- Endless track for one side of a toy robot base: it drives, grips the floor and must stay on when the base turns on the spot.
- Wheel centres (forward, up) and radii: drive (0, 33), 29; roller (10, 76.5), 6; top (31, 81), 14; slope (66.5, 64.5), 10; front (87.5, 30.5), 26.5. A road wheel presses on the lower run. No centre can be adjusted.
- The drive wheel has two notched rims, 6.5 to 10.5 either side of the track's middle plane. Each has 16 notches, at least 5.0 wide; one rim stands half a pitch on from the other.
- The other wheels' treads start 10.5 from the plane. Inside that is a free channel, 3.2 deep at the roller; a frame fills the inner 5.8.
- The tub's side is 26 from the plane.
- Pull: 15 N with the drive stalled; 7.4 N is the most the floor holds in normal driving.
- 200,000 a year, for indoor floors.

With fixed centres, the belt has to supply its own tension. The path at the middle of its band is about 384.2 long after bearing play, and I mould the belt at 378.7. In TPE of 80 Shore A, a 48 x 1.5 band then pulls with about 11 N. It is thin so that it bends round the wheels with little force.

Lugs 2.6 high do both jobs. They stand 7 to 10.1 from the middle, so they drive in the notches and run in the idlers' channel. Their 25° flanks let a tip pass the wheel's tooth as it enters. The two rows alternate, as the rims do, and this also lets a split mould core draw straight out past them.

Cross ribs 1 high carry the band on the wheels. Outside are chevrons up to 2.5 high and lower edge bars. The loop is moulded to its running outline, which costs some evenness of running.

The part in CadQuery (millimetres):

```python
"""Belt."""

import math
import cadquery as cq

BELT_W, BELT_T, CLEAT_H = 48, 2.5, 2.5
BAND_T = 1.5                            # TPE of about 80 Shore A; thin, so that it bends round the wheels with little force
BELT_RIB_W, BELT_RIB_TO = 2, 21         # cross ribs inside the band, on which it rides
PITCH_LAYER = BELT_T - BAND_T / 2       # from the ribs' tops to the band's middle
BELT_TIGHT = 1                          # the belt is 1.6% short, or 1.4% after bearing play, which leaves about 11 N of tension; drawn unstretched, this far into the wheels
DRIVE_R, FRONT_R, TOP_R, SMALL_R, ROLLER_R = 29, 26.5, 14, 10, 6
UNDER_WHEEL = BELT_T + CLEAT_H - BELT_TIGHT
AXIS_Z = UNDER_WHEEL + DRIVE_R
DRIVE_AT = (0, AXIS_Z)
ROLLER_AT = (10, 76.5)
TOP_AT = (31, 81)
SLOPE_AT = (66.5, 64.5)
FRONT_AT = (87.5, UNDER_WHEEL + FRONT_R)
ROWS = 32
FIRST_ROW = 10.5                        # along the belt, from under the drive wheel
LUG_IN, LUG_OUT, LUG_L, LUG_H = 7, 10.1, 5, 2.6         # drive and guide lugs, in two rows half a pitch apart
LUG_FLANK = 25                          # degrees: a lug's tip passes the drive wheel's tooth while the lugs ahead of it drive
LUG_AT = -3                             # along the belt from a row's edge notches
TREAD_DRAFT, LUG_DRAFT = 6, 8
CHEVRON = [(1.8, -1.8), (3, -0.7), (9.4, -4.4), (11.4, -4.4), (11.4, -7), (8.4, -7.2), (1.8, -3.5)]
CLEAT_FALL = 10                         # degrees: each cleat is highest at its inner end
EDGE_BAR_H = 2
EDGE_BAR = [(15.2, -4), (22.4, -2.8), (22.4, -5.6), (15.2, -6.8)]
OBLONG_AT, OBLONG = (13.3, -4.8), (4.4, 2.4)
SLOT_AT, SLOT = (5, 0.6), (6, 1.3)
DIMPLE_AT, DIMPLE_D = (0, -2.2), 2.8
NOTCH_W, NOTCH_THROUGH, NOTCH_SUNK = 1.8, 1.2, 3.8
RECESS_DEEP, RECESS_SHALLOW = 0.8, 0.5


def lean(height, angle):
    return abs(height) * math.tan(math.radians(angle))


def polar(centre, radius, angle):
    return (centre[0] + radius * math.cos(math.radians(angle)), centre[1] + radius * math.sin(math.radians(angle)))


def bearing(a, b):
    return math.degrees(math.atan2(b[1] - a[1], b[0] - a[0]))


def oblong(x0, x1, y0, y1):
    return [(x0, y0), (x1, y0), (x1, y1), (x0, y1)]


def inset(points, by):
    """The corners of a polygon whose sides have all moved inward."""
    area = sum(a[0] * b[1] - b[0] * a[1] for a, b in zip(points, points[1:] + points[:1]))
    by = math.copysign(by, area)
    corners = []
    for a, b, c in zip(points[-1:] + points[:-1], points, points[1:] + points[:1]):
        ab, bc = math.dist(a, b), math.dist(b, c)
        ux, uy = (b[0] - a[0]) / ab, (b[1] - a[1]) / ab
        vx, vy = (c[0] - b[0]) / bc, (c[1] - b[1]) / bc
        turn = ux * vy - uy * vx
        corners.append((b[0] + by * (vx - ux) / turn, b[1] + by * (vy - uy) / turn))
    return corners


def prism(points, z0, z1, angle):
    """The polygon at z0, drawn up or down to z1; its sides lean inward by the draft."""
    start = [(x, y, z0) for x, y in points]
    end = [(x, y, z1) for x, y in inset(points, lean(z1 - z0, angle))]
    outlines = [start, end]
    for k in range(len(points)):
        outlines.append([start[k - 1], start[k], end[k], end[k - 1]])
    faces = [cq.Face.makeFromWires(cq.Wire.makePolygon([cq.Vector(*p) for p in outline], close=True))
             for outline in outlines]
    return cq.Workplane(obj=cq.Solid.makeSolid(cq.Shell.makeShell(faces)))


def across(profile, half):
    """A (y, z) profile drawn along x, to both sides."""
    return cq.Workplane("YZ").polyline(profile).close().extrude(half, both=True)


def arcs_round(circles):
    """Arcs (centre, radius, from, to) of a band drawn clockwise round the circles."""
    normals = []
    for (a, ra), (b, rb) in zip(circles, circles[1:] + circles[:1]):
        normals.append(bearing(a, b) + math.degrees(math.acos((ra - rb) / math.dist(a, b))))
    return [(c, r, normals[k - 1], normals[k - 1] - (normals[k - 1] - normals[k]) % 360) for k, (c, r) in enumerate(circles)]


def band(arcs, out=0):
    """The solid inside the arcs and their tangents, grown by out."""
    c, r, a0, _ = arcs[0]
    outline = cq.Workplane("XY").moveTo(*polar(c, r + out, a0))
    for (c, r, a0, a1), (c2, r2, b0, _) in zip(arcs, arcs[1:] + arcs[:1]):
        outline = (
            outline
            .threePointArc(polar(c, r + out, (a0 + a1) / 2), polar(c, r + out, a1))
            .lineTo(*polar(c2, r2 + out, b0))
        )
    return outline.close().extrude(BELT_W / 2, both=True)


def belt_arcs():
    """The inside of the belt, from under the drive wheel up the rear slope and on round the front."""
    wheels = [(DRIVE_AT, DRIVE_R), (ROLLER_AT, ROLLER_R), (TOP_AT, TOP_R), (SLOPE_AT, SMALL_R), (FRONT_AT, FRONT_R)]
    return arcs_round([(at, radius - BELT_TIGHT) for at, radius in wheels])


def belt_runs():
    """Arcs and straights of the belt's middle layer, each with its length."""
    arcs, runs = belt_arcs(), []
    for (c, r, a0, a1), (c2, r2, b0, _) in zip(arcs, arcs[1:] + arcs[:1]):
        runs.append((math.radians(a0 - a1) * (r + PITCH_LAYER), c, r, a0, True))
        runs.append((math.dist(polar(c, r, a1), polar(c2, r2, b0)), c, r, a1, False))
    return runs


def belt_pitch():
    return sum(run[0] for run in belt_runs()) / ROWS


def on_belt(s):
    """The place s along the belt: x across it, y along it, z out of its inner face."""
    s %= belt_pitch() * ROWS
    for length, centre, radius, angle, curved in belt_runs():
        if s <= length:
            angle -= math.degrees(s / (radius + PITCH_LAYER)) * curved
            point = polar(polar(centre, radius, angle), 0 if curved else s, angle - 90)
            return cq.Location(cq.Plane(origin=(*point, 0), xDir=(0, 0, 1), normal=(*polar((0, 0), 1, angle), 0)))
        s -= length


def cleat(outline, height):
    """A cleat with a short flat at its inner end, from which it falls outward."""
    top, fall = BELT_T + height, math.radians(CLEAT_FALL)
    slope = cq.Plane(origin=(outline[0][0] + 1.5, 0, top), xDir=(0, 1, 0), normal=(math.sin(fall), 0, math.cos(fall)))
    above = cq.Workplane(slope).rect(60, 60).extrude(10)
    return prism(outline, BELT_T - 1, top, TREAD_DRAFT).cut(above).val()


def slot(at, length, width, deep, angle=0):
    """A slot-shaped hollow in the tread, of this size at the band's face."""
    top, bottom = BELT_T + 0.1, BELT_T - deep
    half, r = (length - width) / 2, width / 2
    r_low = r - lean(top - bottom, TREAD_DRAFT)
    body = across([(-r, top), (r, top), (r_low, bottom), (-r_low, bottom)], half)
    end = cq.Workplane(obj=cq.Solid.makeCone(r_low, r, top - bottom, cq.Vector(0, 0, bottom), cq.Vector(0, 0, 1), 180))
    for side in (1, -1):
        body = body.union(end.rotate((0, 0, 0), (0, 0, 1), -90 * side).translate((side * half, 0, 0)))
    return body.rotate((0, 0, 0), (0, 0, 1), angle).translate((*at, 0)).val()


def dimple(at, d, deep):
    """A round hollow in the tread, of this diameter at the band's face."""
    height = deep + 0.1
    return cq.Solid.makeCone(d / 2 - lean(height, TREAD_DRAFT), d / 2, height, cq.Vector(*at, BELT_T - deep), cq.Vector(0, 0, 1))


def tread_row():
    """Cleats, ribs, lugs and recesses of one row, each with its place along the belt."""
    chevron, bar = cleat(CHEVRON, CLEAT_H), cleat(EDGE_BAR, EDGE_BAR_H)
    raised = [(chevron, -4), (bar, -4.8)]
    edge = BELT_W / 2
    sunk = [(slot(OBLONG_AT, *OBLONG, RECESS_DEEP, 90), OBLONG_AT[1]),
            (slot(SLOT_AT, *SLOT, RECESS_SHALLOW), SLOT_AT[1]),
            (slot((edge, 0), 2 * NOTCH_SUNK, NOTCH_W, RECESS_SHALLOW), 0),
            (slot((edge, 0), 2 * NOTCH_THROUGH, NOTCH_W - 0.2, BELT_T + 0.5), 0)]
    raised += [(solid.mirror("YZ"), s) for solid, s in raised]
    sunk += [(solid.mirror("YZ"), s) for solid, s in sunk]
    # The lugs alternate from side to side, so that each half of the mould's split core draws straight past the other row
    root = BELT_T - BAND_T + 0.3
    tip = LUG_L / 2 - lean(root + LUG_H, LUG_FLANK)
    for side, s in ((1, LUG_AT), (-1, LUG_AT + belt_pitch() / 2)):
        rib = prism(oblong(-BELT_RIB_TO, BELT_RIB_TO, s - BELT_RIB_W / 2, s + BELT_RIB_W / 2), root, 0, LUG_DRAFT)
        lug = prism(oblong(side * LUG_IN, side * LUG_OUT, s - LUG_L / 2, s + LUG_L / 2), root, -LUG_H, LUG_DRAFT)
        flanks = across([(s - LUG_L / 2, root), (s - tip, -LUG_H), (s + tip, -LUG_H), (s + LUG_L / 2, root)], edge)
        raised.append((rib.union(lug.intersect(flanks)).val(), s))
    sunk.append((dimple(DIMPLE_AT, DIMPLE_D, RECESS_DEEP), DIMPLE_AT[1]))
    return raised, sunk


def make_belt():
    # Moulded to the outline in which it runs, not as a round hoop
    raised, sunk = tread_row()
    rows = [FIRST_ROW + k * belt_pitch() for k in range(ROWS)]
    belt = band(belt_arcs(), BELT_T).cut(band(belt_arcs(), BELT_T - BAND_T)).val()
    belt = belt.cut(*[solid.moved(on_belt(row + s) * cq.Location(cq.Vector(0, -s, 0))) for row in rows for solid, s in sunk])
    belt = belt.fuse(*[solid.moved(on_belt(row + s) * cq.Location(cq.Vector(0, -s, 0))) for row in rows for solid, s in raised])
    return cq.Workplane(obj=belt.clean())


result = make_belt()
```
